- Gives the first segment of a prosthetic middle finger its grip on handles and tools.
- Datum: knuckle axis; z along the finger.
- The metal bone inside is a rounded section, 15 mm wide and 19.4 mm deep at z=10, tapering to 14.2 by 15.4 mm at z=32. A seat 0.55 mm deep is cut all round it. The seat starts square at z=9.9 and ends on a slant, at about z=25 on the palm side and z=36 on the back.
- It has to go on from the fingertip end, before the tip is fitted.
- Neighbouring fingers leave 9 mm on each side of the centre plane.
- Load: a bag handle at z=18, up to 140 N on this finger.
- Water, soap, kitchen grease and skin contact, daily.
- 200 needed each year.

A handle on bare metal would slide, so the segment gets a skin of nitrile rubber, which stands grease and soap. It is moulded, because the section tapers and one end is slanted, so no stock tube would fit.

The wall is about 0.85 mm. Of that, 0.52 mm lies in the bone's seat with 0.03 mm left for adhesive, and 0.33 mm stands proud, so a handle meets rubber before metal. The seat's edges hold the ends against being rolled up by the load.

The sleeve is 0.25 mm short at the knuckle end and slightly more at the slanted end, so that it drops into the seat without buckling. The slant keeps the palm side short, where the fingertip folds in, and covers more of the back.

At its widest it reaches 7.8 mm from the centre plane, inside the 9 mm allowed. A wall this thin stretches easily over the bone as it is drawn on from the tip end.

The model, in build123d:

```python
"""Long sleeve."""

import math
from bisect import bisect
from functools import cache
from itertools import accumulate
from build123d import *

SIZES = {"long": (39, 35.5), "medium": (37, 31), "short": (29, 25.5)}  # knuckle to middle joint, middle joint to tip
FINGER_HALF = 7.5
SLEEVE_ROOT, SLEEVE_BACK, SLEEVE_PALM = 9.9, 3.3, 14
SLEEVE_SEAT, SLEEVE_PROUD, SLEEVE_PLAY, BOND = 0.55, 0.33, 0.25, 0.03


def oval(z, half, back, palm, mid, n_back, n_palm):
    return z, -half, half, back, palm, mid, mid, 0, 0, n_back, n_back, n_palm


@cache
def evened(rows, count):
    """Rows at even steps, on curves that pass through the given ones and never overshoot them."""
    steps = [math.hypot(b[0] - a[0], max(abs(v - u) for u, v in zip(a[1:5], b[1:5]))) for a, b in zip(rows, rows[1:])]
    rates = [[(v - u) / h for u, v in zip(a, b)] for a, b, h in zip(rows, rows[1:], steps)]
    slopes = [rates[0], *([2 * p * q / (p + q) if p * q > 0 else 0 for p, q in zip(a, b)] for a, b in zip(rates, rates[1:])), rates[-1]]
    out = []
    for i in range(count):
        s, k = i * sum(steps) / (count - 1), 0
        while k < len(steps) - 1 and s > steps[k]:
            s, k = s - steps[k], k + 1
        t, h = s / steps[k], steps[k]
        out.append(tuple((1 + 2 * t) * (1 - t) ** 2 * a + t * (1 - t) ** 2 * h * p + t * t * (3 - 2 * t) * b + t * t * (t - 1) * h * q
                         for a, b, p, q in zip(rows[k], rows[k + 1], slopes[k], slopes[k + 1])))
    return out


def height(row, x, side):
    """The y of a section at x, on the back (-1) or the palm (1)."""
    z, left, right, back, palm, y_left, y_right, x_back, x_palm, n_left, n_right, n_palm = row
    crown_x, crown_y = (x_palm, palm) if side > 0 else (x_back, back)
    end_x, end_y, n = (left, y_left, n_left) if x < crown_x else (right, y_right, n_right)
    n = n_palm if side > 0 else n
    return end_y + (crown_y - end_y) * max(1 - min((x - crown_x) / (end_x - crown_x), 1) ** n, 0) ** (1 / n)


def section(row, spans):
    """A row's outline: one spline over the back and one over the palm."""
    edges = []
    for side in (-1, 1):
        across = [(row[1] + row[2]) / 2 - (row[2] - row[1]) / 2 * math.cos(math.pi * k / 400) for k in range(401)]
        fine = [Vector(x, y, row[0]) for x, y in zip(across, (row[5], *(height(row, x, side) for x in across[1:-1]), row[6]))]
        run = [0, *accumulate((b - a).length for a, b in zip(fine, fine[1:]))]
        spots = [(bisect(run, s := run[-1] * k / spans) - 1, s) for k in range(1, spans)]
        points = [fine[0], *(fine[i] + (fine[i + 1] - fine[i]) * ((s - run[i]) / (run[i + 1] - run[i])) for i, s in spots), fine[-1]]
        ways = [Vector(0, way * side * run[-1] / spans, 0) for way in (1, -1)]
        edges.append(Edge.make_spline(points, ways, parameters=list(range(spans + 1)), scale=False))
    return Wire(edges)


@cache
def body(rows, inset=0.0, count=14, spans=12):
    """A smooth solid through rows, or the one that lies inset under its skin."""
    rows = evened(rows, count)
    near = [(rows[max(k - 1, 0)], rows[min(k + 1, count - 1)]) for k in range(count)]
    moved = [(r[0], *(r[i] + inset * math.hypot(1, (b[i] - a[i]) / (b[0] - a[0])) * (1 if i % 2 else -1) for i in range(1, 5)), *r[5:]) for r, (a, b) in zip(rows, near)]
    return Solid.make_loft([section(r, spans) for r in moved])


def inner_rows(size):
    long = SIZES[size][0]
    return (oval(-9.5, FINGER_HALF, -11.4, 8.6, 0, 3, 5.5), oval(2, FINGER_HALF, -11.4, 8.6, 0, 3, 5.5), oval(10, FINGER_HALF, -11, 8.4, 0, 2.9, 4.8),
            oval(long - 7, 7.1, -8.7, 6.7, 0, 2.9, 4), oval(long, 6.7, -7.7, 6, 0, 3, 4), oval(long + 6.5, 5.9, -6.9, 5.7, 0, 3, 4))


def inner_body(size, inset=0.0):
    return body(inner_rows(size), inset, 9, 12)


def sleeve_ends(size):
    """The sleeve's two ends from the side, as lines in y and z; the far one is slanted."""
    long = SIZES[size][0]
    slope = (SLEEVE_PALM - SLEEVE_BACK) / 15
    return ((-13, SLEEVE_ROOT), (10, SLEEVE_ROOT)), ((10, long - SLEEVE_PALM - 3 * slope), (-13, long - SLEEVE_BACK + 5 * slope))


def sleeve_zone(size, play=0.0):
    with BuildPart() as zone:
        with BuildSketch(Plane.YZ):
            Polygon(*((y, z + side * play) for side, end in zip((1, -1.3), sleeve_ends(size)) for y, z in end), align=None)
        extrude(amount=10, both=True)
    return zone.part


size = "long"

with BuildPart() as sleeve:
    add(inner_body(size, -SLEEVE_PROUD))
    add(sleeve_zone(size, SLEEVE_PLAY), mode=Mode.INTERSECT)
    add(inner_body(size, SLEEVE_SEAT - BOND), mode=Mode.SUBTRACT)

result = sleeve.part
```
